This plate closes the rear of a vehicle's hull and carries the battery box. Five a year.

Datum: the vehicle's middle; x forward, y left, in mm.
- Rests on a rim, outside x −470, y ±212; opening ±445 by ±180. The next deck starts at x 130.
- M5 screws through the box's foot into the rim: x −430 to 70 every 100, y ±203.
- An aluminium battery frame is welded on top. So is an aluminium collar round the leads' hole, 60 inside, 70 outside and 15 high.
- Switchgear on M4 screws, reachable only from above: contactors (65 ±33, −150 and −80); fuses (92, −5 ±27), (9, −100 ±27), (−24, −127 ±48); bus bar (−26, 8 ±68); converter (33 ±66, 138).
- Power leads pass down near (35, 0), in a bundle up to 50 across.
- Water in the box must drain clear of circuit boards below, at y within ±100.
- Load: 2,940 N, spread.

The battery frame is welded on, so the plate is 5052-H32, which welds well. It is flat, so it is cut by laser, then drilled and tapped.

Over the 360 mm opening the spread load bends it with 2,940 × 360 / 8 = 132,000 N mm. At the middle, less the cable hole, 538 mm of 5 mm plate remains, which gives 59 MPa.

Five millimetres also hold seven turns of an M4 thread. The fourteen switchgear screws are therefore tapped straight into the deck, and nobody has to reach under it for nuts.

The leads go down through a 60 mm hole at (35, 0). The collar welded round it keeps water on the deck from running down the leads to the boards. Water has its own way out: an 8 mm hole at (10, −168), inside the rim's opening but well to the side of the boards.

The front edge ends at x 128, leaving a 2 mm joint to the next deck. Edges are broken on the router.

The part in FreeCAD (millimetres):

```python
"""Rear deck."""

import FreeCAD as App
import Part
from FreeCAD import Vector

CLEAR = {3: 3.4, 4: 4.5, 5: 5.5, 6: 6.6, 8: 9, 10: 11, 12: 13.5}  # ISO 273, medium


def grid(xs, ys):
    return [(x, y) for x in xs for y in ys]


def both(half, centre=0):
    return centre - half, centre + half


HULL_HALF = 470
RIM_HALF_WIDTH = 212
DECK = {"rear": 5, "seam": 128, "way": (35, 0), "way_d": 60}
DRAIN = {"weep": (10, -168), "weep_d": 8}
BOX_SCREWS = grid(range(-430, 71, 100), both(203))
CONTACTOR = {"places": [(65, -150), (65, -80)], "screws": grid(both(33), [0])}
MAIN_FUSE = {"at": (-24, -127), "screws": grid([0], both(48))}
BLADE_FUSE = {"places": {"Control fuse": (92, -5), "Charge fuse": (9, -100)}, "screws": grid([0], both(27))}
BUS_BAR = {"at": (-26, 8), "screws": grid([0], both(68))}
CONVERTER = {"at": (33, 138), "screws": grid(both(66), [0])}


def shifted(points, dx, dy):
    return [(x + dx, y + dy) for x, y in points]


def panel(xs, ys, thick, radius):
    """A plate with rounded corners, between limits."""
    plate = Part.makeBox(xs[1] - xs[0], ys[1] - ys[0], thick, Vector(xs[0], ys[0], 0))
    corners = [e for e in plate.Edges if e.BoundBox.ZLength > thick / 2]
    return plate.makeFillet(radius, corners)


def discs(points, d):
    """Cutters through the deck."""
    return [Part.makeCylinder(d / 2, DECK["rear"] + 2, Vector(x, y, -1)) for x, y in points]


SWITCHGEAR = [*[(at, CONTACTOR) for at in CONTACTOR["places"]], *[(at, BLADE_FUSE) for at in BLADE_FUSE["places"].values()],
              (MAIN_FUSE["at"], MAIN_FUSE), (BUS_BAR["at"], BUS_BAR), (CONVERTER["at"], CONVERTER)]
SWITCHGEAR_SCREWS = [p for at, s in SWITCHGEAR for p in shifted(s["screws"], *at)]

deck = panel((-HULL_HALF, DECK["seam"]), both(RIM_HALF_WIDTH), DECK["rear"], 5)
holes = discs(BOX_SCREWS, CLEAR[5])
holes += discs([DECK["way"]], DECK["way_d"])
holes += discs([DRAIN["weep"]], DRAIN["weep_d"])
holes += discs(SWITCHGEAR_SCREWS, 4)

result = deck.cut(holes)
Part.show(result)
```
